One piece ties together a turret's bay; 20 a year. Datum: pan axis, mast top z 0, sensor facing −y.

- Mast: key 8 x 5 x 3 mm at (1, 2); pilots at (−2.8, 8.6) and (4.9, 10.6).
- Sensor case: x ±13, z 5 to 58.5, back at y −28.7. Hold its circuit board at y −30.5. Screws: x ±8.25 at z 13, x 8.25 at z 54. Its plug, 12.4 mm long, is at the +x edge, z 33.5.
- Head: 53 mm drum turning about (0, −19), underside z 60.1, pressed down with 50 N.
- Head servo on that axis, shaft up: case 22.8 x 12.2 mm, ears seated at z 48.7, holes at x −19.2 and 8.6, lead out of its +x end.
- Board tray: tongue 20 mm wide against y 21, z 5 to −6. Screws at x −9 and 3, z 2.5. A plug pushes it towards +y with 20 N at z 37.
- Hold a 5 mm sleeve and a 2.2 mm lead.

Everything hangs on the corner between a level deck and an upright, so I print the bracket in PLA on its side, with the layers running round that corner. A gusset fills it.

The deck is 5 mm thick. The upright is 3.1 mm thick and bends under the 50 N, which acts 8 mm behind it: 50 × 8 / (20.5 × 3.1² / 6) = 12 MPa beside the plug's notch. Two ribs on its front clamp the circuit board and locate the case.

The drum turns on two rests, the upright's top and a 3.2 mm rail behind the servo. A 5.5 mm shelf carries the servo. Its window runs 6.5 mm further back, with a notch for the lead, so the servo goes down behind its place and slides forward.

A lip under the deck's rear edge backs the tray's tongue. It gives the screws an 8.5 mm lever, so each holds 20 × 43 / 8.5 / 2 = 51 N. Slots take the sleeve's ties, and a small clip grips the lead.

The part in CadQuery (millimetres):

```python
"""Bracket. The deck, the back of the front case, the shelf of the head servo and the two rests that the head turns on. Its origin is on the pan axis, under the deck."""

import cadquery as cq

PLAY = 0.2  # a side, where printed pieces are pushed together
LEAD_IN = 0.5
SCREW_TRAY = 10
PILOT, CLEAR, HEAD_ROOM = 1.6, 2.4, 4.4
GRIP = 3  # plastic under the head of a long screw
SERVO_L = 22.8
SERVO_W = 12.2
SERVO_UP = 6.8
SERVO_AXIS = 6.1  # from the nearer end of the case
SERVO_MID = SERVO_AXIS - SERVO_L / 2
EAR_PITCH = 27.8
EAR_HOLES = [(SERVO_MID + side * EAR_PITCH / 2, 0) for side in (-1, 1)]
COLLAR_H = 4
SPLINE_H = 3
SPLINE_TOP = SERVO_UP + COLLAR_H + SPLINE_H
SERVO_WINDOW = (SERVO_L + 0.5, SERVO_W + 0.5)
HORN_TOP = SPLINE_TOP + 1.2
HORN_T = 1.5
HORN_FLOAT = 0.5  # each horn slides in its pocket, so that it passes torque and carries no weight
SONAR_T = 1.6
CAN_H = 12
SONAR_HOLES = [(x, y) for y in (-20.5, 20.5) for x in (-8.25, 8.25)]  # its corner holes, drilled out for the screws
SONAR_PINS_X = 8.5
XH_PITCH = 2.5
XH_END = 2.45
TIE_W = 2.5
TIE_T = 1
TIE_SLOT = (TIE_T + 1, TIE_W + 1)
SLEEVE_D = 5
GUN_Z = 60.5
MAST_TOP = 41.4
MAST_SCREWS = [(-0.5, 9), (7.5, 9)]
MAST_KEY_AT, MAST_KEY = (1, 2), (8, 5, 3)  # in the bay's frame
BAY_TURN = -15
DECK_Z, DECK_T, DECK_REAR = GUN_Z + MAST_TOP, 5, 21
DECK_LIP, TONGUE_T = (3, 6), 4  # the tray's tongue bears on this lip when a plug is pushed home
DECK_KEEL = [(-26, -3), (-17, -3), (-11, 0)]
GUSSET = 6
CASE_W = 26
CASE_H = 53.5
CASE_FACE = -45.5
CASE_WALL = 2.4
CASE_LIP = 1
CASE_CANS = 28.5  # the middle of the two windows above the case's bottom
CASE_SEAT = CASE_LIP + 2 * PLAY + CAN_H  # the rangefinder's board behind the face
PLATE_FRONT, PLATE_BACK = -28.5, -25.4
HEADER_NOTCH = 3 * XH_PITCH + 2 * XH_END + 4 * PLAY
CASE_GRIP = 2.4  # plastic under the case's screws
CASE_SCREWS = SONAR_HOLES[:2] + SONAR_HOLES[3:]  # the three that a driver reaches past the head servo
CLIP_AT, CLIP, CLIP_BORE, CLIP_THROAT = (-0.5, 17.5), (2.5, 7, 3), 1.9, 1.5  # the clip that grips the supply lead
RIB_H = 4.4
SHELF_T, SHELF_END = 5.5, -23
SERVO_SHIFT, SHELF_NOTCH = 6.5, (2.8, 6)  # the head servo goes down this far behind its place, its lead in the notch, and slides forward
RAIL_FRONT, RAIL_T, RAIL_END, REST_FRONT = SERVO_WINDOW[1] / 2 + SERVO_SHIFT, 3.2, -18, -17  # the two rests under the head, from its axis
RISER_AT, RISER_TIE_DOWN, BOARD_TIE_X = (-4, RAIL_FRONT - SLEEVE_D / 2), 6, -13  # where the head's lead is tied to the rail
TRAY_X = -3
TRAY_H = 64
TRAY_SCREWS = [(x, -TRAY_H / 2 - DECK_T / 2) for x in (-6, 6)]
HEAD_Y = -19
HEAD_Z = 162
HORN_BED = 1.6
HEAD_SERVO_Z = HEAD_Z + HORN_BED + HORN_FLOAT + HORN_T - HORN_TOP
DRIVER_HOLE = 4.8


def row(count, pitch):
    """Evenly spaced places about zero."""
    return [(k - (count - 1) / 2) * pitch for k in range(count)]


cans, shelf, board_back = DECK_T + CASE_CANS, HEAD_SERVO_Z - DECK_Z, CASE_FACE + CASE_SEAT + SONAR_T
lip = DECK_REAR - DECK_LIP[0]
rest, over_case, rail = HEAD_Z - DECK_Z, DECK_T + CASE_H + PLAY, HEAD_Y + RAIL_FRONT

bracket = (
    cq.Workplane("YZ")
    .polyline([
        (PLATE_FRONT, 0), *DECK_KEEL, (lip, 0), (lip, -DECK_LIP[1]), (DECK_REAR, -DECK_LIP[1]), (DECK_REAR, DECK_T),
        (PLATE_BACK + GUSSET, DECK_T), (PLATE_BACK, DECK_T + GUSSET - 1), (PLATE_BACK, rest),
        (HEAD_Y + REST_FRONT, rest), (HEAD_Y + REST_FRONT, over_case), (PLATE_FRONT, over_case),
    ])
    .close()
    .extrude(CASE_W / 2, both=True)
)

# the ribs that clamp the rangefinder and locate the case
ribs = (
    cq.Workplane("XZ", origin=(0, PLATE_FRONT, cans))
    .pushPoints([(0, y) for _, y in SONAR_HOLES[::2]])
    .rect(CASE_W - 2 * CASE_WALL - 2 * PLAY, RIB_H)
    .extrude(PLATE_FRONT - board_back)
)

# the supply lead is pressed into this clip
clip_h = CLIP_AT[1] + CLIP[2] - 1
clip = (
    cq.Workplane("YZ", origin=(CASE_W / 2, *CLIP_AT))
    .moveTo(0, CLIP[2] - clip_h / 2)
    .rect(CLIP[1], clip_h)
    .extrude(-CLIP[0])
    .moveTo(0, 0)
    .circle(CLIP_BORE / 2)
    .cutBlind(-CLIP[0])
    .moveTo(0, CLIP[2] / 2)
    .rect(CLIP_THROAT, CLIP[2])
    .cutBlind(-CLIP[0])
)

servo_shelf = cq.Workplane("XY", origin=(SHELF_END, PLATE_FRONT, shelf - SHELF_T)).box(
    CASE_W / 2 - SHELF_END, rail + RAIL_T - PLATE_FRONT, SHELF_T, centered=False
)

# the rail behind the servo
servo_rail = (
    cq.Workplane("XZ", origin=(0, rail, 0))
    .polyline([(SHELF_END, shelf), (CASE_W / 2, shelf), (CASE_W / 2, rest), (RAIL_END, rest)])
    .close()
    .extrude(-RAIL_T)
)

bracket = bracket.union(ribs).union(clip).union(servo_shelf).union(servo_rail)
bracket = bracket.edges(">Z").chamfer(LEAD_IN)

# slots for the two ties, and a driver's way to the upper case screw
rail_cuts = (
    cq.Workplane("XZ", origin=(0, rail, 0))
    .pushPoints([(RISER_AT[0] + x, rest - RISER_TIE_DOWN) for x in row(2, SLEEVE_D + TIE_SLOT[0])])
    .rect(*TIE_SLOT)
    .moveTo(BOARD_TIE_X, shelf - SHELF_T + SLEEVE_D + TIE_SLOT[0] / 2)
    .rect(*TIE_SLOT[::-1])
    .moveTo(CASE_SCREWS[-1][0], cans + CASE_SCREWS[-1][1])
    .circle(DRIVER_HOLE / 2)
    .extrude(-RAIL_T)
)

shelf_top = cq.Workplane("XY", origin=(0, HEAD_Y, shelf))
window = (
    shelf_top.moveTo(SERVO_MID, SERVO_SHIFT / 2)
    .rect(SERVO_WINDOW[0], SERVO_WINDOW[1] + SERVO_SHIFT)
    .extrude(-SHELF_T)
)
# the servo's lead passes here
notch = (
    cq.Workplane("XY", origin=(0, HEAD_Y, shelf))
    .moveTo(SERVO_MID + SERVO_WINDOW[0] / 2 + SHELF_NOTCH[0] / 2, SERVO_SHIFT)
    .rect(*SHELF_NOTCH)
    .extrude(-SHELF_T)
)
ears = (
    cq.Workplane("XY", origin=(0, HEAD_Y, shelf))
    .pushPoints(EAR_HOLES)
    .circle(PILOT / 2)
    .extrude(-SHELF_T)
)

# room for the rangefinder's socket
socket = cq.Workplane("XY", origin=(CASE_W / 2, PLATE_FRONT, cans)).box(
    2 * (CASE_W / 2 - SONAR_PINS_X + 1), 2 * (PLATE_BACK - PLATE_FRONT), HEADER_NOTCH
)

back = (0, board_back + CASE_GRIP, cans)
case_holes = cq.Workplane("XZ", origin=back).pushPoints(CASE_SCREWS).circle(CLEAR / 2).extrude(GRIP)
case_heads = cq.Workplane("XZ", origin=back).pushPoints(CASE_SCREWS).circle(HEAD_ROOM / 2).extrude(-GUSSET)

mast_key = cq.Workplane("XY", origin=(*MAST_KEY_AT, 0)).box(
    MAST_KEY[0] + 2 * PLAY, MAST_KEY[1] + 2 * PLAY, 2 * DECK_T
)

tray_holes = (
    cq.Workplane("XZ", origin=(TRAY_X, DECK_REAR, DECK_T / 2))
    .pushPoints([(x, 0) for x, _ in TRAY_SCREWS])
    .circle(PILOT / 2)
    .extrude(SCREW_TRAY - TONGUE_T + 1)
)

for tool in (rail_cuts, window, notch, ears, socket, case_holes, case_heads, mast_key, tray_holes):
    bracket = bracket.cut(tool)

bay = cq.Workplane("XY", origin=(0, 0, DECK_T)).transformed(rotate=(0, 0, -BAY_TURN))
result = (
    bracket.copyWorkplane(bay)
    .pushPoints(MAST_SCREWS)
    .cboreHole(CLEAR, HEAD_ROOM, DECK_T - GRIP, DECK_T)
)
```
